Branches and goal nets can catch the lidar that hangs under the nose of a robot mower. Two posts in front of it should take the knock, 400 posts a year. They hang from the same 2 mm steel plate as the lidar, 76 mm ahead of its axis and 50 mm to each side, each under a 5.5 mm hole that can be reached from above.

The lidar reaches 60 mm below the plate and looks out through the lowest 24 mm, all round. So each post should hide no more than 10 degrees of its view. Allow for 200 N sideways at the post's lower end, in rain and wet grass.

View and strength pull against each other here, and the diameter settles both. The post stands 91 mm from the lidar's axis, so 14 mm hides 14/91 rad, just under 9 degrees. A knock of 200 N at the end of 52 mm makes 10.4 N·m, or 39 MPa at the tapped root, which 6061-T6 takes easily.

I turn it from bar: one diameter, one face and one thread, and aluminium needs no paint outdoors. At 52 mm long it covers 16 of the window's 24 mm. The lidar's rounded tip stays 8 mm lower, so an obstacle from straight below still reaches it first.

The thread is M5, 12 mm deep, and an M5 x 12 screw from above enters it by 10 mm, twice its diameter. The wide flat top bears on the plate round the screw, so a side knock pulls on the screw more than it bends it. A 2 mm chamfer at the lower end lets twigs slide off.

CAD program (FreeCAD, mm):

```python
"""Guard post."""

import FreeCAD as App
import Part
from FreeCAD import Vector

PITCH = {3: 0.5, 4: 0.7, 5: 0.8, 6: 1, 8: 1.25, 10: 1.5, 12: 1.75, 16: 2}
POST_D, POST_L = 14, 52


def holes(shape, d, points, depth):
    for x, y in points:
        shape = shape.cut(Part.makeCylinder(d / 2, depth, Vector(x, y, -depth)))
    return shape


def tapped(shape, d, points, depth):
    """Blind threads under the plane, drilled three pitches deeper."""
    shape = holes(shape, d, points, depth)
    return holes(shape, d - PITCH[d], points, depth + 3 * PITCH[d])


def make_guard_post():
    tip = Part.makeCone(POST_D / 2 - 2, POST_D / 2, 2, Vector(0, 0, -POST_L))
    body = Part.makeCylinder(POST_D / 2, POST_L - 2, Vector(0, 0, 2 - POST_L))
    post = body.fuse(tip).removeSplitter()
    return tapped(post, 5, [(0, 0)], 12)


result = make_guard_post()
Part.show(result)
```
